This beam is the backbone of an arm that reaches out of a cabinet and carries two filling needles. Datum: middle of its underside, cabinet front; x right, y rearward, z up.

- Carriage below, y 24 to 138: M5 threads at y 46 and 96, and a 2 mm high shoulder at x 11.
- Left side, plane x -11: a 12 mm rail with nine M3 screws, 25 apart, centred at y -63, z 16. Rubber stops: M5 at y -184.7 and 58.7, z 16.
- On top: belt idler, M5 at y -222; motor support, M5 at y 117 and 131.
- Right side: cover, M4 at y -201 and -56, z 19.
- An 8 mm end cap closes the arm at y -250.
- A belt clamp sweeps above z 25, as far back as y 45.
- Load: 6 N as far out as y -259; sag under 0.1 mm.
- 100 a year.

The sag limit is easy to meet, so the fittings set the section. The rail plane and the carriage's shoulder make it 22 wide. A height of 24 holds the rail with metal above and below it, and passes 1 mm under the belt clamp.

In 6061 the second moment of area is 22 x 24³ / 12 = 25,300 mm⁴. Six newtons at y -259, 283 mm ahead of the carriage, bend it about 0.03 mm.

The beam is 380 mm long, from the end cap to the carriage's rear edge, and weighs about 0.5 kg. The two carriage screws sit in counterbores 6 mm deep. Standing proud, the front head would be struck by the belt clamp.

It is milled from bar. The rail's seat and its threads are cut in one set-up, so that the rail lies straight on the face that locates it.

The part in CadQuery (millimetres):

```python
"""Y beam."""

import cadquery as cq

PITCH = {3: 0.5, 4: 0.7, 5: 0.8, 6: 1.0}
CLEAR = {3: 3.4, 4: 4.5, 5: 5.5, 6: 6.6}
COUNTERBORE = {3: 6.2, 4: 8, 5: 9.5}
RAIL12 = dict(w=12, h=8, waist=10, pitch=25, hole=3.5, head=6, sink=4.5, top=13, gap=3, block_w=27, block_l=45.4, steel_l=32.4, holes=(20, 20), thread=3, deep=3.5)
Y_RANGE = (-39, 147)
ARM_TIP = -250
END_CAP_T = 8
COVER_SCREWS_Y, COVER_SCREW_Z = (-201, -56), 19
BEAM_W, BEAM_H, BEAM_END, BEAM_SCREWS_Y = 22, 24, 138, (46, 96)
Y_BLOCK_Y, Y_RAIL_Z = -117, 16
Y_RAIL_L = Y_RANGE[1] - Y_RANGE[0] + RAIL12["block_l"]
Y_RAIL_Y = Y_BLOCK_Y + sum(Y_RANGE) / 2
BUMPER_D = 12
BUMPERS_Y = [Y_RAIL_Y + s * (Y_RAIL_L + BUMPER_D) / 2 for s in (-1, 1)]
Y_IDLER_Y = -222
RISER_SCREWS_Y = (117, 131)

# Outer faces of the beam; the left one has z as its first axis and y as its second
TOP = cq.Workplane("XY", origin=(0, 0, BEAM_H))
LEFT = cq.Workplane("ZY", origin=(-BEAM_W / 2, 0, 0))
RIGHT = cq.Workplane("YZ", origin=(BEAM_W / 2, 0, 0))


def rail_holes(rail, length):
    count = int((length - 12) // rail["pitch"]) + 1
    return [(k - (count - 1) / 2) * rail["pitch"] for k in range(count)]


def tap(body, face, d, depth, places):
    """Blind threads, drilled three pitches deeper."""
    return (
        body.copyWorkplane(face)
        .pushPoints(places)
        .hole(d, depth)
        .copyWorkplane(face)
        .pushPoints(places)
        .hole(d - PITCH[d], depth + 3 * PITCH[d])
    )


beam = (
    cq.Workplane("XY", origin=(0, ARM_TIP + END_CAP_T, 0))
    .box(BEAM_W, BEAM_END - ARM_TIP - END_CAP_T, BEAM_H, centered=(True, False, False))
    .copyWorkplane(TOP)
    .pushPoints([(0, y) for y in BEAM_SCREWS_Y])
    .cboreHole(CLEAR[5], COUNTERBORE[5], 6)
)
beam = tap(beam, TOP, 5, 13, [(0, y) for y in (Y_IDLER_Y, *RISER_SCREWS_Y)])
beam = tap(beam, LEFT, 3, 8, [(Y_RAIL_Z, Y_RAIL_Y + y) for y in rail_holes(RAIL12, Y_RAIL_L)])
beam = tap(beam, LEFT, 5, 11, [(Y_RAIL_Z, y) for y in BUMPERS_Y])
beam = tap(beam, RIGHT, 4, 8, [(y, COVER_SCREW_Z) for y in COVER_SCREWS_Y])

result = beam
```
